Moving half of a screw terminal for wires up to 16 mm², about 5.1 mm thick when stranded. Sizes count from the screw's axis and the top face of the fixed current bar.
- Screw: M4 x 0.7. It turns with its tip on the bar and draws this part up. 1.4 N m gives 1,750 N.
- Bar: 4.7 mm wide, 2 mm thick. The wire is clamped against its underside.
- Housing: a shaft 8.4 mm wide, from 3.4 mm in front to 3.45 mm behind, keeps the part from turning. Its roof is 10.6 mm above the datum, the circuit board 14.6 mm below. A slot in its front wall, 3.6 mm wide, reaches 5.8 mm forward.
- The wire comes from the front, through an opening 5.2 mm wide, 1 to 8.7 mm below the datum. With the clamp shut, no wire may slip in underneath.
- Indoor cabinet air, 40 °C.
- Ten a drive, 400,000 a year.

The clamp must open for a 5.1 mm wire inside a shaft of 8.4 mm. Steel strip of 1.5 mm, folded to 8.2 mm outside, leaves a window 5.2 mm wide. Open, it has 6.7 mm of height under the bar. Fine-stranded 16 mm² is thicker and has to be tried.

I blank and fold mild steel, as it takes inside radii of 0.75 mm. Tapping, case-hardening and zinc plating follow. The two side walls carry 1,750 / (2 × 1.5 × 6.6) = 88 MPa.

The floor has it much harder. A thin wire presses on its middle, 6.7 mm lie between the middles of the walls, and even if these hold its ends stiffly it bends with 1,750 × 6.7 / 8 / (6.6 × 1.5² / 6) = 590 MPa. That is over twice what mild steel bears before it yields, so the floor depends on its hardened case. Before the tools are made, cages have to be tightened to 1.4 N m on the thinnest wire. If a floor stays bowed, the strip must be of a steel that hardens right through.

One thickness of strip would hold only two turns of M4. So both ends lap in the roof and are tapped together, which gives 3 mm of steel and four turns.

The cage rises 6.5 mm. Its floor then lies 0.2 mm under the bar, so thin wires are held too, and its roof stays 0.5 mm below the shaft's.

From the floor a tongue 3.4 mm wide bends forward and down. When the cage is up, this apron stands across the entry and leaves only about 1 mm open below it and at each side.

The model, in FreeCAD:

```python
"""Power cage."""

import math
import FreeCAD as App
import Part
from FreeCAD import Vector


def span(middle, size):
    return (middle - size / 2, middle + size / 2)


POWER_CLAMP = dict(thread=4, pitch=0.7, travel=6.5, cage=(8.2, 6.6), strip=1.5, slack=(0.2, 0.2),
                   apron=(3.4, 5.5), bar=(4.7, 2))
CAGE_BEND = 0.5
PLANES = {"X": (App.Rotation(Vector(1, 1, 1), 120), Vector(1, 0, 0)),
          "Y": (App.Rotation(Vector(1, 0, 0), 90), Vector(0, 1, 0))}


def outline(corners):
    """A polygon of square corners, each given as a point and the radius that rounds it."""
    starts, mids, ends = [], [], []
    for i, (point, radius) in enumerate(corners):
        back = (corners[i - 1][0] - point).normalize()
        ahead = (corners[(i + 1) % len(corners)][0] - point).normalize()
        starts.append(point + back * radius)
        mids.append(point + (back + ahead) * (radius * (1 - math.sqrt(0.5))))
        ends.append(point + ahead * radius)
    edges = []
    for i, (point, radius) in enumerate(corners):
        if radius:
            edges.append(Part.Arc(starts[i], mids[i], ends[i]).toShape())
        edges.append(Part.LineSegment(ends[i], starts[(i + 1) % len(corners)]).toShape())
    return Part.Face(Part.Wire(edges))


def folded(path, thickness, radius):
    """The edge of a strip whose middle runs along path, with square bends of that inside radius."""
    points = [Vector(x, y, 0) for x, y in path]
    ways = [(b - a).normalize() for a, b in zip(points, points[1:])]
    sides = {1: [], -1: []}
    for point, before, after in zip(points, [ways[0], *ways], [*ways, ways[-1]]):
        turn = round(before.cross(after).z)
        across = Vector(0, 0, 1).cross(before + after if turn else before) * (thickness / 2)
        for side, corners in sides.items():
            corners.append((point + across * side, radius + thickness * (turn != side) if turn else 0))
    return outline(sides[-1] + sides[1][::-1])


def pad(face, start, end, axis):
    """Extrudes a face from start to end along an axis."""
    turn, way = PLANES[axis]
    placed = face.transformed(App.Placement(way * start, turn).toMatrix())
    return placed.extrude(way * (end - start))


def cage_floor(clamp):
    """The face on which the wire lies in the open cage; the bar's top face is z = 0."""
    return -clamp["bar"][1] - clamp["slack"][0] - clamp["travel"]


def cage_roof(clamp):
    """Two leaves of strip."""
    under = clamp["slack"][1]
    return (under, under + (2 + CAGE_BEND / 2) * clamp["strip"])


def cage_strip(clamp):
    thickness, (under, top) = clamp["strip"], cage_roof(clamp)
    radius, side, floor = CAGE_BEND * thickness, (clamp["cage"][0] - thickness) / 2, cage_floor(clamp) - thickness / 2
    lower, upper = under + thickness / 2, top - thickness / 2
    return [(side - thickness / 2 - radius / 6, lower), (-side, lower), (-side, floor), (side, floor), (side, upper), (-clamp["cage"][0] / 2, upper)], thickness, radius


def apron_front(clamp):
    return -clamp["cage"][1] / 2 - (1.1 + CAGE_BEND) * clamp["strip"]


def apron_strip(clamp):
    thickness, floor = clamp["strip"], cage_floor(clamp)
    y = apron_front(clamp) + thickness / 2
    return [(0, floor - thickness / 2), (y, floor - thickness / 2), (y, floor - clamp["apron"][1])], thickness, CAGE_BEND * thickness


clamp = POWER_CLAMP

under, top = cage_roof(clamp)
cage = pad(folded(*cage_strip(clamp)), *span(0, clamp["cage"][1]), "Y")
apron = pad(folded(*apron_strip(clamp)), *span(0, clamp["apron"][0]), "X")
part = cage.fuse(apron).removeSplitter()

bottom = under - clamp["pitch"]
part = part.cut(Part.makeCylinder(clamp["thread"] / 2, top - bottom, Vector(0, 0, bottom)))

result = part.removeSplitter()
Part.show(result)
```
